In a small geared rotor drive this wheel turns the propeller shaft at up to 4,800 rpm with 9.8 mN m, and passes 0.65 N of upward lift to the bush above it. Measured from that bush's underside, z up, the shaft's end lies at z = -6 with a knurl 1.9 mm over its crests and 5.75 mm long; the bush is 4 mm outside, and 0.25 mm of end float is wanted. A brass pinion of 9 teeth, module 0.4, 20 degrees, shifted by +0.4, runs 13.8 mm from the shaft between z = -4.0 and -0.4 and must be geared down 6.67 to 1, inside a pod with 13 mm of free radius down to z = -5, and 8 mm from there to z = -9; 400,000 wheels a year.

The ratio and centres give 60 teeth with a shift of -0.4, so the wheel is 24.5 mm over its tips and clears the 13 mm radius. It is injection moulded in acetal, which runs dry against brass. The tooth force is only 9.8 / 12 = 0.8 N, so a 2.2 mm face is ample.

To save mass, the disc is a 0.9 mm web with six 5 mm holes, inside a rim about 1.1 mm thick under the teeth. The hub is long for the shaft's sake: its 1.74 mm bore grips all 5.75 mm of the knurl. Below, the hub is closed by 1 mm, which sets the shaft's depth and gives a central gate for a round wheel. Above, it narrows to 3.7 mm and ends 0.25 mm under the bush, where it takes the lift without touching the housing.

The model, in CadQuery:

```python
"""Main gear. A spoked wheel, pressed on the shaft's lower knurl. z is up; the bush's underside, the brief's z = 0, lies here at z = 77.5 (TUBE_FOOT)."""

import math
import cadquery as cq

DRAFT = 1.0  # degrees, on bosses, ribs and pins
MODULE = 0.4
GEAR_TEETH = 60
SHIFT = 0.4
BACKLASH = 0.05
GEAR_FOOT, GEAR_FACE, GEAR_HUB_D, GEAR_HUB_FOOT, GEAR_WEB, GEAR_RIM_R = 74.2, 2.2, 4.4, 70.5, 0.9, 10.2
SHAFT_FOOT = 71.5
SHAFT_GRIP_D = 1.74
BUSH_D = 4
TUBE_FOOT = 77.5
END_FLOAT = 0.25


def tan(degrees):
    return math.tan(math.radians(degrees))


def post(x, y, root, tip, d, draft=DRAFT):
    """A round boss or pin along z, d across at its tip and drafted toward its root."""
    wide = d / 2 + abs(tip - root) * tan(draft)
    return cq.Solid.makeCone(wide, d / 2, abs(tip - root), cq.Vector(x, y, root), cq.Vector(0, 0, tip - root))


def gear_outline(plane, teeth, shift):
    """Involute teeth of 20 degrees, with one tooth on +x."""
    pitch = MODULE * teeth / 2
    base, tip, root = pitch * math.cos(math.radians(20)), pitch + MODULE * (1 + shift), pitch - MODULE * (1.25 - shift)
    involute = lambda r: math.tan(math.acos(min(base / r, 1))) - math.acos(min(base / r, 1))
    half = lambda r: (MODULE * (math.pi / 2 + 2 * shift * tan(20)) - BACKLASH) / (2 * pitch) + involute(pitch) - involute(r)
    at = lambda r, angle: (r * math.cos(angle), r * math.sin(angle))
    middle, step = (max(base, root) + tip) / 2, 2 * math.pi / teeth
    outline = plane.moveTo(*at(root, -half(root)))
    for k in range(teeth):
        rising, falling = ([at(r, k * step + side * half(r)) for r in (root, middle, tip)] for side in (-1, 1))
        if k:
            outline = outline.lineTo(*rising[0])
        outline = outline.threePointArc(*rising[1:]).lineTo(*falling[2]).threePointArc(falling[1], falling[0])
    return outline.close()


gear = (
    gear_outline(cq.Workplane("XY", origin=(0, 0, GEAR_FOOT)), GEAR_TEETH, -SHIFT)
    .extrude(GEAR_FACE)
    .cut(post(0, 0, GEAR_FOOT - 1, GEAR_FOOT + GEAR_FACE - GEAR_WEB, 2 * GEAR_RIM_R, 2))
    .polarArray(6.5, 0, 360, 6)
    .circle(2.5)
    .cutThruAll()
    .union(post(0, 0, GEAR_FOOT + GEAR_FACE, GEAR_HUB_FOOT, GEAR_HUB_D))
    .union(post(0, 0, GEAR_FOOT + GEAR_FACE, TUBE_FOOT - END_FLOAT, BUSH_D - 0.3))
)
bore = cq.Workplane("XY", origin=(0, 0, SHAFT_FOOT)).circle(SHAFT_GRIP_D / 2).extrude(TUBE_FOOT - SHAFT_FOOT)

result = gear.cut(bore)
```
